The floor of a small walking toy ties two upright walls together and carries the gear motor; 100,000 are needed a year for indoor use. Measured from the middle of the board, the walls' inner faces stand at x = ±30 mm, and each 2.5 mm wall has, at y = ±28 mm, a pair of slots 6.75 x 2.75 mm at 11.5 mm pitch with a 2.2 mm hole between them for a 2 x 6 mm tapping screw. The gear motor lies on top from y = -44 to 25 mm, under a clamp whose two 2 mm tapping screws enter at (12.8, -12.5) and (-12.8, -17.5) mm and pull up with 11 N together at a stall, and the board may be up to 110 mm long.

The board has to join two walls squarely and hold two small screws, so a flat piece of 2.5 mm plywood, laser cut, does it all, pilot holes included. It is 60 mm wide to fill the space between the walls and 91 mm long, which covers the whole motor.

Each side has two pairs of tabs, 6.5 mm wide for 0.25 mm of play in the slots. They stand out 2.5 mm and end flush with the walls' outer faces. Between each pair a slit 1.2 mm wide and 4 mm deep takes the wall's screw. Of its 6 mm, 2.5 mm is in the wall and 3.5 mm in the slit, where the 2 mm thread bites 0.4 mm into each side.

The clamp's screws cut their own thread in two 1.5 mm pilot holes. The corners are rounded to 1.5 mm.

The part in CadQuery (millimetres):

```python
"""Floor."""

import cadquery as cq

PLY = 2.5  # basswood model ply
INSIDE = 60  # between the walls
FLOOR_LENGTH = 91
FLOOR_CORNER = 1.5
TAB = 6.5
TAB_PITCH = 11.5
SLIT, SLIT_DEPTH = 1.2, 4  # pilot for a screw in a board's edge
NIB = (0.6, 0.4)
SCREW_PILOT = 1.5
AXLE_SPAN = 56
SADDLE_AT = -15
SADDLE_SCREW = (12.8, 2.5)


def diagonal(point):
    return [(way * point[0], way * point[1]) for way in (1, -1)]


nibs = cq.Workplane("XY").rect(NIB[0], FLOOR_LENGTH + NIB[1]).extrude(PLY)
tabs = (
    cq.Workplane("XY")
    .pushPoints(
        [
            (0, axle * AXLE_SPAN / 2 + side * TAB_PITCH / 2)
            for axle in (-1, 1)
            for side in (-1, 1)
        ]
    )
    .rect(INSIDE + 2 * PLY, TAB)
    .extrude(PLY)
)
slits = (
    cq.Workplane("XY")
    .rarray(INSIDE, AXLE_SPAN, 2, 2)
    .rect(2 * SLIT_DEPTH, SLIT)
    .extrude(PLY)
)

floor = (
    cq.Workplane("XY")
    .rect(INSIDE, FLOOR_LENGTH)
    .extrude(PLY)
    .edges("|Z")
    .fillet(FLOOR_CORNER)
    .union(nibs)
    .union(tabs)
    .cut(slits)
    .faces(">Z")
    .workplane(origin=(0, SADDLE_AT, 0))
    .pushPoints(diagonal(SADDLE_SCREW))
    .hole(SCREW_PILOT)
)

result = floor
```
